To tension the belt of a press actuator, the housing's plate is pushed away from the motor along the base plate. Something fixed has to hold the two screws that push it, and keep their setting. One per machine, 80 a year.

Measured from the housing's axis toward the motor (x), and up from the base plate:
- Housing plate: edge at x = 110, moving 3 mm either way, 17 mm thick, 212 mm wide.
- Push points: y = ±70, height 8.5, with M8 x 35 screws and locknuts 4 mm thick, worked from the motor's side.
- Base plate: M10 threads at x = 126, y = ±86.
- Gearbox flange: begins at x = 158.
- Force: 1.35 kN at each push point.

The bar is a fixed nut for two jack screws. It is milled from C45 flat bar, 24 x 212 x 17 mm: as long as the housing plate is wide, and as high as that plate is thick.

Centred on the M10 threads, it spans x = 114 to 138. That leaves 4 mm to the housing plate in the middle position and 1 mm when the plate comes closest. On the other side, 20 mm stay free before the gearbox for locknuts and screw ends, which reach 15 mm at most.

The M8 threads run through the full 24 mm, at half height, so they push on the middle of the plate's edge. An M8 x 35 is too short for this with its locknut on: bar and nut take 28 mm, and the plate's edge lies up to 7 mm beyond the bar. That leaves 3 mm under the head in the middle position and nothing at the far end, yet the thread may stop 3.75 mm short of the head. So M8 x 40 set screws, threaded over their whole length, are asked of the jack screws' designer instead; at the far end they still stand 5 mm out of the locknut. Their 4 mm key passes beside the gearbox, whose flange is 123 mm wide. The bar's threads take them without a change.

Two 11 mm holes take the M10 screws. Each clamps with about 25 kN, and friction at 0.15 holds 3.7 kN against the 1.35 kN push. The holes sit 16 mm outside the jack screws, with 6.5 mm of steel between, so the bar hardly bends.

CAD program (FreeCAD, mm):

```python
"""Tension bar, drawn about its own middle: x = 0 here lies 126 from the housing's axis, and z = 0 on the base plate."""

import FreeCAD as App
import Part
from FreeCAD import Vector

CLEARANCE = {2: 2.2, 4: 4.5, 5: 5.5, 6: 6.6, 8: 9, 10: 11}
BASE_W = 212
BASE_CORNER = 2
PLATE_T = 17
PLATE_SCREW = 86
BAR_X = 126
BAR_W = 24
JACK_Y = 70
BAR_SCREWS = [(BAR_X, side * PLATE_SCREW) for side in (-1, 1)]

bar = Part.makeBox(BAR_W, BASE_W, PLATE_T, Vector(-BAR_W / 2, -BASE_W / 2, 0))
corners = [e for e in bar.Edges if abs(e.CenterOfMass.z - PLATE_T / 2) < 1e-6]
bar = bar.makeFillet(BASE_CORNER, corners)

holes = [
    Part.makeCylinder(CLEARANCE[10] / 2, PLATE_T + 2, Vector(0, y, -1))
    for _, y in BAR_SCREWS
]
holes += [
    Part.makeCylinder(8 / 2, BAR_W + 2, Vector(-BAR_W / 2 - 1, side * JACK_Y, PLATE_T / 2), Vector(1, 0, 0))
    for side in (-1, 1)
]
bar = bar.cut(holes)

result = bar
Part.show(result)
```
